- Covers the hole in the floor of a robot's shoulder, above the swing axis, where screws are reached and a harness bends over.
- Datum: swing axis and the cover's seat, x forward.
- Seat: machined recess Ø119 mm round an opening of Ø86; four M3 threads on Ø99 at 45°.
- The harness rises to 10 mm above the seat near the middle.
- The arm swings over it. At its rear stop its underside is 27 mm above the seat at the axis, falling to 11 mm at x = −55.
- No load but a hand's push. Visible, white, indoors.
- Needed: 400 yearly.

The harness pushes up in the middle while the arm comes down at the back, so a low dome suits both. It is 17 mm high at the centre, with 14.5 mm inside over a harness of 10 mm. It falls to about 7 mm at 55 mm out, which leaves some 4 mm under the arm at its stop.

I mould it in PC-ABS with a wall of 2.5 mm at the centre, which thickens gradually to 3.2 mm near the rim; a domed sheet part would need its own press tool and paint. The rim is Ø118 and sits in the recess with a 0.5 mm seam.

Four hollow posts, Ø8.6 at the foot, carry the M3 screws down to the seat. Their heads lie in Ø6.2 wells below the surface, so the arm can't touch them. The gate is at the rim, where a relief 0.6 mm deep keeps its stub off the machined seat.

The model, in build123d:

```python
"""Shoulder cover."""

import math
from collections import namedtuple
from functools import cache, partial
from build123d import *

def polar(r, angle, at=(0, 0)):
    return at[0] + r * math.cos(math.radians(angle)), at[1] + r * math.sin(math.radians(angle))


def bolt_circle(d, count, start=0):
    return [polar(d / 2, start + 360 * k / count) for k in range(count)]


def corners(u, v, at=(0, 0)):
    return [(at[0] + a, at[1] + b) for a, b in ((u, v), (-u, v), (-u, -v), (u, -v))]


J2_X, J2_Z = 30, 380
UPPER_ARM = 340  # J2 to J3
COVER_WALL = 2.5  # mouldings
DRAFT = 1.2  # degrees, from the middle plane of each casting
STOCK = 2  # on cast faces that are machined
RIM_LAND = 1  # a moulded rim that meets its seat at a flat angle ends this thick
GATE_POCKET, GATE_ROOM = (7, 3), 0.6  # room for the stub that a moulding's gate leaves
FAR = 125  # beyond the widest link
ARM_ROWS = [(z, -160, 160, half, 2) for z, half in
            [(-80, 75), (0, 74), (50, 72), (90, 68), (120, 73), (160, 95), (200, 104), (240, 108), (290, 110), (340, 114), (385, 109), (420, 100)]]
ARM_HALF = 70  # half width of the lower barrel
ELBOW_FRONT, ELBOW_BACK, ELBOW_TAIL, ELBOW_HALF = 129, -59, -75, 60
ELBOW_ROWS = [(0, -67, 93, 63, 5), (22, -66, 93, 63, 5), (45, -59, 92, 62, 5), (68, -45, 91, 60, 4.4), (90, -31, 91, 58, 3.4), (110, -23, 91, 57, 2.4),
              (ELBOW_FRONT + STOCK, -21, 91, 56, 2)]
ELBOW_ROUND = 3.2  # fullness of the tail, seen from the side
FORE_HALF = 54
WRIST_HALF = 38
CLEAR = {3: 3.4, 4: 4.5, 5: 5.5, 6: 6.6, 8: 9, 10: 11}  # ISO 273
Fork = namedtuple("Fork", "x z half seat bore flange pcd m hub_screws bearing way lead")
BELT_LEAN = 7  # the J3 motor lies behind the arm's centre line
FORK = {
    "J2": Fork(J2_X, J2_Z, ARM_HALF, 81, 76, 102, 89, 5, 12, (50, 65, 7), 42, 90),
    "J3": Fork(0, UPPER_ARM, ELBOW_HALF, 70, 64, 88, 76, 5, 8, (40, 52, 7), 33, 90 + BELT_LEAN),
    "J5": Fork(0, 0, WRIST_HALF, FORE_HALF, 44, 63, 54, 3, 0, (30, 42, 7), 22, 180),
}
FORK_FLANGE_T = 4
COVER_GAP = 1
CAP_DOME = 225  # radius of the axis caps' crown
Cap = namedtuple("Cap", "d top posts")
CAP = {"J2": Cap(103, 115, bolt_circle(64, 4, 45)), "J3": Cap(89, 114, bolt_circle(76, 4, 45))}
HUMP_D = 118
HUMP_RIM = 6
HUMP_H = 17
HUMP_SCREWS = bolt_circle(99, 4, 45)
ARM_COVER = [(22, 149, 8), (48, 260, 8), (-54, 271, 8), (-55, 147, 8)]
ARM_COVER_SEAT = 73
ARM_COVER_SCREWS = {ARM_COVER_SEAT: [(22, 151), (-54, 149)], 90: [(45, 257), (-53, 268)]}  # by the height of their seats
ELBOW_SCREWS = corners(38, 28, (0, 14))
ELBOW_GATE = (0, -52)
FORE_COVER, FORE_COVER_H = [(0, 0, 40.5), (-160, 18, 24), (-160, -18, 24)], 19
FORE_COVER_SCREWS = [(-171, 24), (-171, -24), (-56, 30), (-56, -30)]
POST_D, WELL_D = 8.6, 6.2


def level(z):
    return Plane.XY.offset(z)


def flank(y, x=0, z=0):
    """A face that looks out to the left (y > 0) or right; its second axis points down on the left, up on the right."""
    return Plane((x, y, z), x_dir=(1, 0, 0), z_dir=(0, math.copysign(1, y), 0))


def back(x, z=0):
    return Plane((x, 0, z), x_dir=(0, -1, 0), z_dir=(-1, 0, 0))


def wrap(circles, inset=0):
    """Arcs and their common tangents, anticlockwise round the circles."""
    rounds = [(Vector(x, y), r - inset) for x, y, r in circles]
    tangents = []
    for (a, ra), (b, rb) in zip(rounds, rounds[1:] + rounds[:1]):
        way = (b - a).normalized().rotate(Axis.Z, math.degrees(math.asin((ra - rb) / (b - a).length)))
        out = way.rotate(Axis.Z, -90)
        tangents.append((a + out * ra, b + out * rb, way))
    with BuildSketch() as outline:
        with BuildLine():
            for (start, end, way), following in zip(tangents, tangents[1:] + tangents[:1]):
                Line(start, end)
                TangentArc(end, following[0], tangent=way)
        make_face()
    return outline.sketch


def oblong(u0, u1, v0, v1, r):
    with BuildSketch() as outline:
        with Locations(((u0 + u1) / 2, (v0 + v1) / 2)):
            RectangleRounded(u1 - u0, v1 - v0, r)
    return outline.sketch


def discs(d, points=((0, 0),)):
    with BuildSketch() as outline:
        with Locations(*points):
            Circle(d / 2)
    return outline.sketch


def loft_section(row, upright):
    """One row of a loft: two halves that lean in from the parting plane by the draft."""
    station, low, high, half, fullness = row
    lean, steps, halves = math.tan(math.radians(DRAFT)), 20, []
    place = (lambda u, y, s: Vector(u, y, s)) if upright else (lambda u, y, s: Vector(s, y, u))
    for hand in (1, -1):
        points = []
        for c, s in (polar(1, 180 * k / steps) for k in range(steps + 1)):
            reach = (abs(c) ** fullness + abs(s) ** fullness) ** (-1 / fullness)
            y = half * reach * s
            points.append(place((low + high) / 2 + hand * ((high - low) / 2 - lean * y) * reach * c, hand * y, station))
        ways = [place(-lean * hand, way * hand, 0) * (half * math.pi / steps) for way in (1, -1)]
        halves.append(Edge.make_spline(points, ways, parameters=list(range(steps + 1)), scale=False))
    return Wire(halves)


def nose(row, tip, roundness):
    """Rows that close a loft from the given row out to its tip."""
    station, low, high, half, fullness = row
    middle, rows = (low + high) / 2, []
    for t in (0.25, 0.48, 0.68, 0.83, 0.93, 0.98, 0.997):
        tall = (high - low) / 2 * (1 - t ** roundness) ** (1 / roundness)
        rows.append((station + (tip - station) * t, middle - tall, middle + tall, half * (1 - t ** fullness) ** (1 / fullness), fullness - (fullness - 3) * t ** 4))
    return rows


def inside(rows, wall):
    return [(station, low + wall, high - wall, half - wall, fullness) for station, low, high, half, fullness in rows]


def evened(rows, count=24):
    """Rows at even steps, on curves that pass through the given ones without overshoot."""
    steps = [math.hypot(b[0] - a[0], max(abs(v - u) for u, v in zip(a[1:4], b[1:4]))) for a, b in zip(rows, rows[1:])]
    rates = [[(v - u) / h for u, v in zip(a, b)] for a, b, h in zip(rows, rows[1:], steps)]
    slopes = [rates[0], *([2 * p * q / (p + q) if p * q > 0 else 0 for p, q in zip(a, b)] for a, b in zip(rates, rates[1:])), rates[-1]]
    for i in range(count):
        run, k = i * sum(steps) / (count - 1), 0
        while k < len(steps) - 1 and run > steps[k]:
            run, k = run - steps[k], k + 1
        t, h = run / steps[k], steps[k]
        yield [(1 + 2 * t) * (1 - t) ** 2 * a + t * (1 - t) ** 2 * h * p + t * t * (3 - 2 * t) * b + t * t * (t - 1) * h * q
               for a, b, p, q in zip(rows[k], rows[k + 1], slopes[k], slopes[k + 1])]


def lofted(rows, upright=False):
    return Solid.make_loft([loft_section(row, upright) for row in evened(sorted(rows))])


def prism(face, outline, length, taper=0):
    return extrude(face * outline, length, taper=taper, mode=Mode.PRIVATE)


def block(x0, x1, y0, y1, z0, z1):
    return Solid.make_box(x1 - x0, y1 - y0, z1 - z0, Plane((x0, y0, z0)))


def centred(size, r, grow=0):
    return oblong(-size[0] / 2 - grow, size[0] / 2 + grow, -size[1] / 2 - grow, size[1] / 2 + grow, r + grow)


def arm_cover_seats(hand):
    return [(flank(hand * y), [(x, -hand * z) for x, z in screws]) for y, screws in ARM_COVER_SCREWS.items()]


@cache
def elbow_skin(wall=0):
    rows = inside(ELBOW_ROWS, wall)
    return lofted(rows + nose(rows[0], ELBOW_TAIL + wall, ELBOW_ROUND))


Cover = namedtuple("Cover", "shape seats gate", defaults=[None])  # gate: where the rim is relieved, to keep the gate off the seat


def cap_shape(joint, wall=0):
    cap, fork = CAP[joint], FORK[joint]
    top, r, dome = cap.top - fork.seat - FORK_FLANGE_T - wall, cap.d / 2 + wall, CAP_DOME - wall
    rim = top - dome + math.sqrt(dome ** 2 - r ** 2)
    with BuildPart() as shape:
        with BuildSketch(Plane.XZ):
            with BuildLine():
                Polyline((0, top), (0, -wall), (r, -wall), (r, rim))
                RadiusArc((r, rim), (0, top), -dome)
            make_face()
        revolve(axis=Axis.Z)
    return shape.part


def hump_shape(wall=0):
    r = HUMP_D / 2 - wall
    with BuildPart() as shape:
        with BuildSketch(Plane.XZ) as section:
            with BuildLine():
                Polyline((r - 1, HUMP_RIM - wall), (r, 0), (0, 0), (0, HUMP_H - wall))
                TangentArc((0, HUMP_H - wall), (r - 1, HUMP_RIM - wall), tangent=(1, 0))
            make_face()
            fillet(section.vertices().sort_by(Axis.X)[-2], 5 - wall)
        revolve(axis=Axis.Z)
    return shape.part


def arm_cover_shape(wall=0, margin=0):
    with BuildPart() as shape:
        extrude(Plane.XZ.offset(ARM_COVER_SEAT - wall - margin) * wrap(ARM_COVER, -wall - margin), 60 + margin)
        add(lofted(inside(ARM_ROWS, wall), upright=True), mode=Mode.INTERSECT)
    return shape.part


def elbow_cover_shape(wall=0):
    with BuildPart() as shape:
        add(elbow_skin(wall) & block(-FAR, ELBOW_BACK - RIM_LAND, -FAR, FAR, -FAR, FAR))
        extrude(shape.faces().sort_by(Axis.X)[-1], RIM_LAND)
    return shape.part


def forearm_cover_shape(wall=0):
    with BuildPart() as shape:
        extrude(level(COVER_GAP) * wrap(FORE_COVER, wall), FORE_COVER_H - COVER_GAP - wall, taper=5)
        fillet(shape.edges().group_by(Axis.Z)[-1], 12 - wall)
    return shape.part


COVER = {
    "shoulder cap": Cover(partial(cap_shape, "J2"), [(Plane.XY, CAP["J2"].posts)]),
    "elbow cap": Cover(partial(cap_shape, "J3"), [(Plane.XY, CAP["J3"].posts)]),
    "shoulder": Cover(hump_shape, [(Plane.XY, HUMP_SCREWS)], (0, HUMP_D / 2)),
    "arm": Cover(arm_cover_shape, arm_cover_seats(-1)),
    "elbow": Cover(elbow_cover_shape, [(back(ELBOW_BACK), ELBOW_SCREWS)], ELBOW_GATE),
    "forearm": Cover(forearm_cover_shape, [(level(COVER_GAP), FORE_COVER_SCREWS)]),
}


def screw_wells(cover):
    with BuildPart() as wells:
        for face, screws in cover.seats:
            extrude(face.offset(COVER_WALL) * discs(WELL_D, screws), 42, taper=-1)
            extrude(face * discs(CLEAR[3], screws), COVER_WALL)
    return wells.part


def gate_pocket(cover):
    return prism(cover.seats[0][0], Pos(*cover.gate) * centred(GATE_POCKET, 1), GATE_ROOM, 20)


cover = COVER["shoulder"]

with BuildPart() as shell:
    add(cover.shape())
    add(cover.shape(COVER_WALL), mode=Mode.SUBTRACT)
    for face, screws in cover.seats:
        add(prism(face, discs(POST_D, screws), 45, -1) & cover.shape(COVER_WALL / 3))
    add(screw_wells(cover), mode=Mode.SUBTRACT)
    if cover.gate:
        add(gate_pocket(cover), mode=Mode.SUBTRACT)

result = shell.part
```
